- Closes the output end of a small round gearbox and is its mounting face. Datum: that face and the output axis.
- Customer's screws: two M2.5 on the x axis, 15 mm apart, entering up to 3.5 mm.
- Output bush: 6.02 mm outside, pressed in on the axis; its 7 mm flange lies on the face.
- Two gear pins, 2.02 mm, 5.5 mm from the axis at ±30° to x. They end 1.5 mm behind the face and need a slip fit.
- Housing tube: 20 mm outside, 19.2 mm bore, ending 3.3 mm behind the face.
- Two M2 countersunk screws (head 3.8 x 1.2 mm) on the y axis, 15 mm apart, clamp the plate and must not stand proud.
- A gear and a spacer on the pins stop against the plate 3.8 mm behind the face.
- Loads: 10 N sideways on the shaft 6 mm in front; 0.5 N m at a rare stall.
- Greased inside. 300,000 a year.

Three bearing positions and a 3.5 mm screw entry call for a thick plate with accurate holes. I cast it in zinc with 1° draft on the rim, then cut the bush seat, pin seats and mounting holes in one holding, so the gear centres don't depend on the casting.

The plate is 3.8 mm through, so a customer's screw stops 0.3 mm short of the inner face and never reaches the gears. A step of 19.1 x 0.5 mm centres it in the tube.

The pin seats are 2.07 mm wide and 2.6 mm deep, which takes the pins' 2.3 mm with room at the end. Their pilot drillings stop at 3.1 mm and leave 0.7 mm of metal, so the face stays closed to grease there.

The clamping screws sit in 90° countersinks with a short straight rim, which puts their heads 0.15 mm below the face. At stall each mounting screw resists 0.5 N m / 15 mm = 33 N.

CAD program (FreeCAD, mm):

```python
"""Front plate. The output axis is z; z = 0 is the inner face, and the mounting face lies at z = 3.8."""

import FreeCAD as App
import Part
from FreeCAD import Vector
from math import cos, radians, sin, tan

PIN_PLAY = 0.05
PRESS = 0.02
GAP = 0.15
DRAFT = 1
BOX_D = 20
FRONT_T = 3.3
EDGE = 0.3
STEP_D, STEP_H = 19.1, 0.5  # centres the plate in the housing tube
POST_PITCH = 15
POSTS = [(0, POST_PITCH / 2), (0, -POST_PITCH / 2)]
MOUNT_D, MOUNT_PITCH = 2.5, 15  # 20 mm gearbox face, 2 x M2.5, screws enter 3.5 at most
MOUNTS = [(MOUNT_PITCH / 2, 0), (-MOUNT_PITCH / 2, 0)]
SCREW_D = 2
SCREW_CLEAR = 2.2
BOX_SCREW_H = 1.2
SINK_D, SINK_H = 4, BOX_SCREW_H + GAP  # the heads lie below the mounting face
MODULE = 0.25
PINION_TEETH = 14
WHEEL_TEETH = 30
CENTRES = MODULE * (PINION_TEETH + WHEEL_TEETH) / 2
PIN_D = 2
PIN_ANGLE = 30
PIN_BORE = PIN_D + PRESS + PIN_PLAY
PIN_SEAT, PIN_HOLE_D, PIN_HOLE = 2.6, 1.85, 3.1  # blind, in the front plate
PINS = [(CENTRES * cos(radians(PIN_ANGLE)), side * CENTRES * sin(radians(PIN_ANGLE))) for side in (1, -1)]
BUSH_D = 6


def front_plate_casting():
    sink_z = STEP_H + FRONT_T - SINK_H + (SINK_D - SCREW_D) / 2
    top_r = BOX_D / 2 - FRONT_T * tan(radians(DRAFT))
    body = Part.makeCone(BOX_D / 2, top_r, FRONT_T, Vector(0, 0, STEP_H))
    rim = [e for e in body.Edges if e.BoundBox.ZMin > STEP_H + FRONT_T - 0.01]
    body = body.makeFillet(EDGE, rim)
    body = body.fuse(Part.makeCylinder(STEP_D / 2, STEP_H))
    for x, y in POSTS:
        body = body.cut(Part.makeCylinder(SCREW_CLEAR / 2, STEP_H + FRONT_T, Vector(x, y, 0)))
        body = body.cut(Part.makeCone(0, SINK_D / 2, SINK_D / 2, Vector(x, y, sink_z - SINK_D / 2)))
        body = body.cut(Part.makeCylinder(SINK_D / 2, SINK_H, Vector(x, y, sink_z)))
    return body


plate = front_plate_casting()
plate = plate.cut(Part.makeCylinder(BUSH_D / 2, STEP_H + FRONT_T))
for x, y in PINS:
    plate = plate.cut(Part.makeCylinder(PIN_BORE / 2, PIN_SEAT, Vector(x, y, 0)))
    plate = plate.cut(Part.makeCylinder(PIN_HOLE_D / 2, PIN_HOLE, Vector(x, y, 0)))
for x, y in MOUNTS:
    plate = plate.cut(Part.makeCylinder(MOUNT_D / 2, STEP_H + FRONT_T, Vector(x, y, 0)))

result = plate.removeSplitter()
Part.show(result)
```
